- Joins two neighbouring AA cells in series at one end wall of a small robot's battery box. One cell presents its plus pip, the other its flat minus end.
- Datum: midway between the cell axes, which lie 7.5 mm to either side.
- It goes into a plastic slot from below: 28.6 mm wide, 1.0 mm deep, closed 5.8 mm above the axes. Those are its sizes at the closed end; each wall has 0.6° of draft, which makes it 28.8 mm wide at 4 mm below the axes. Lips cover the outer 2.3 mm of the slot at each end.
- The same lips stop the cells 2.4 mm from the wall. A pip is at least 1.0 mm high and must make contact; a reversed cell's flat end must not.
- The minus end meets a coil spring, 5 mm outside and 0.5 mm wire, which this part has to hold. It presses with 8.4 N.
- It carries up to 3.2 A, and must stay put when cells are pulled out.
- Dry indoor use; 8,000 a year.

One strip of 0.4 mm steel, 28.4 x 11.5 mm, can be contact, spring seat and fastener at once if a die forms it. At 8,000 a year a stamping die is justified. DC01 draws well, and nickel plating keeps the contact faces clean.

The plus side has a dome 1.3 mm high. With the sheet it stands 1.7 mm from the wall, 0.7 mm behind the lips: a 1.0 mm pip reaches it and a flat end doesn't.

On the minus side an eyelet is drawn out of the plate, 4.2 mm across. It is slightly tight in the spring's 4 mm inside, and its rim is flared at 45° over the end coil.

Two lanced barbs rise at 32° behind the lips. Their free ends point down, so the plate slides in and resists coming out. A small tooth on each side edge, 0.45 mm high, also bites into the end of the slot. The lower edge has a 1.6 mm wide notch between the cells.

The model, in FreeCAD:

```python
"""Front contact."""

import math
import FreeCAD as App
import Part
from FreeCAD import Vector

CELL_PITCH = 15
CONTACT_T, CONTACT_H, CONTACT_R = 0.4, 11.5, 0.8
CONTACT_W = 28.4  # for two cells
CONTACT_ROUND_R, CONTACT_NOTCH_W = 3, 1.6
CONTACT_NOTCH_L = 4.5  # from the lower edge
DOME_D, DOME_H = 4.6, 1.3  # the shortest pip of IEC R6 reaches it past the lips, the flat end of a reversed cell doesn't
BARB_W, BARB_L, BARB_EDGE, BARB_Y = 0.9, 1.8, 1.3, -1.5
BARB_RISE = 32  # those of a double contact bite
SPUR_H, SPUR_Y, SPUR_LAND, SPUR_RAMP, SPUR_R = 0.45, -4.2, 0.7, 1.5, 0.2
SPRING_WIRE = 0.5
SPRING_D = 5
SPRING_GRIP = 0.1
EYELET_H, EYELET_LIP, EYELET_FLARE = 1, 0.5, 45
EYELET_D = SPRING_D - 2 * (SPRING_WIRE - SPRING_GRIP)
EYELET_BORE = EYELET_D - CONTACT_T
SIDES = (-1, 1)


def slope(height, angle):
    """How far a drafted wall moves over that height."""
    return height * math.tan(math.radians(angle))


def spur():
    """The corners, from below, of the tooth on a double contact's edge that bites 0.25 into the end of its slot."""
    edge = CONTACT_W / 2
    return [(edge, SPUR_Y), (edge + SPUR_H, SPUR_Y), (edge + SPUR_H, SPUR_Y + SPUR_LAND), (edge, SPUR_Y + SPUR_LAND + SPUR_RAMP)]


def rounded_path(corners):
    """The edges of an open path through corners (x, y, radius)."""
    points = [Vector(x, y, 0) for x, y, r in corners]
    edges, start = [], points[0]
    for i in range(1, len(points) - 1):
        corner, r = points[i], corners[i][2]
        if r == 0:
            edges.append(Part.LineSegment(start, corner).toShape())
            start = corner
            continue
        back = (points[i - 1] - corner).normalize()
        ahead = (points[i + 1] - corner).normalize()
        half = back.getAngle(ahead) / 2
        reach = r / math.tan(half)
        first, last = corner + back * reach, corner + ahead * reach
        middle = corner + (back + ahead).normalize() * (r / math.sin(half) - r)
        edges.append(Part.LineSegment(start, first).toShape())
        edges.append(Part.Arc(first, middle, last).toShape())
        start = last
    edges.append(Part.LineSegment(start, points[-1]).toShape())
    return edges


def contact_outline():
    """The flat blank, notched in its lower edge between the two cells."""
    notch_x = CONTACT_NOTCH_W / 2
    notch_y = -CONTACT_H / 2 + CONTACT_NOTCH_L - notch_x
    right = [(notch_x, notch_y, 0), (notch_x, -CONTACT_H / 2, 0), (CONTACT_W / 2, -CONTACT_H / 2, CONTACT_R)]
    right += [(x, y, SPUR_R if y == SPUR_Y else 0) for x, y in spur()]
    right.append((CONTACT_W / 2, CONTACT_H / 2, CONTACT_ROUND_R))
    left = [(-x, y, r) for x, y, r in reversed(right)]
    edges = rounded_path(right + left)
    edges.append(Part.Arc(Vector(-notch_x, notch_y, 0), Vector(0, notch_y + notch_x, 0), Vector(notch_x, notch_y, 0)).toShape())
    return Part.Face(Part.Wire(edges))


def make_eyelet():
    """A collar, drawn straight out of the plate and then flared over the spring's end coil."""
    inner, outer, knee = EYELET_BORE / 2, EYELET_D / 2, CONTACT_T + EYELET_H - EYELET_LIP
    wall = outer - inner
    sin, cos = math.sin(math.radians(EYELET_FLARE)), math.cos(math.radians(EYELET_FLARE))
    x, z = outer + EYELET_LIP * sin, knee + EYELET_LIP * cos
    corners = [(inner, 0), (outer, 0), (outer, knee), (x, z), (x - wall * cos, z + wall * sin),
               (inner, knee + slope(wall, EYELET_FLARE / 2)), (inner, 0)]
    profile = Part.Face(Part.makePolygon([Vector(px, 0, pz) for px, pz in corners]))
    return profile.revolve(Vector(0, 0, 0), Vector(0, 0, 1), 360)


dome, spring = CELL_PITCH / 2, -CELL_PITCH / 2

contact = contact_outline().extrude(Vector(0, 0, CONTACT_T))
contact = contact.fuse(Part.makeCone(DOME_D / 2 + DOME_H, DOME_D / 2, DOME_H, Vector(dome, 0, CONTACT_T)))
contact = contact.cut(Part.makeCone(DOME_D / 2 + DOME_H, DOME_D / 2, DOME_H, Vector(dome, 0, 0)))
contact = contact.cut(Part.makeCylinder(EYELET_BORE / 2, CONTACT_T, Vector(spring, 0, 0)))
contact = contact.fuse(make_eyelet().translated(Vector(spring, 0, 0))).removeSplitter()

# lanced barbs, which bear on the lips of the chassis and hold the plate against its wall
for side in SIDES:
    x, y = side * (CONTACT_W / 2 - BARB_EDGE), BARB_Y
    contact = contact.cut(Part.makeBox(BARB_W, BARB_L, CONTACT_T, Vector(x - BARB_W / 2, y - BARB_L / 2, 0)))
    barb = Part.makeBox(BARB_W, BARB_L + 0.1, CONTACT_T, Vector(-BARB_W / 2, -BARB_L, -CONTACT_T / 2))
    root = App.Placement(Vector(x, y + BARB_L / 2, CONTACT_T / 2), App.Rotation(Vector(1, 0, 0), -BARB_RISE))
    contact = contact.fuse(barb.transformed(root.toMatrix()))

result = contact.removeSplitter()
Part.show(result)
```
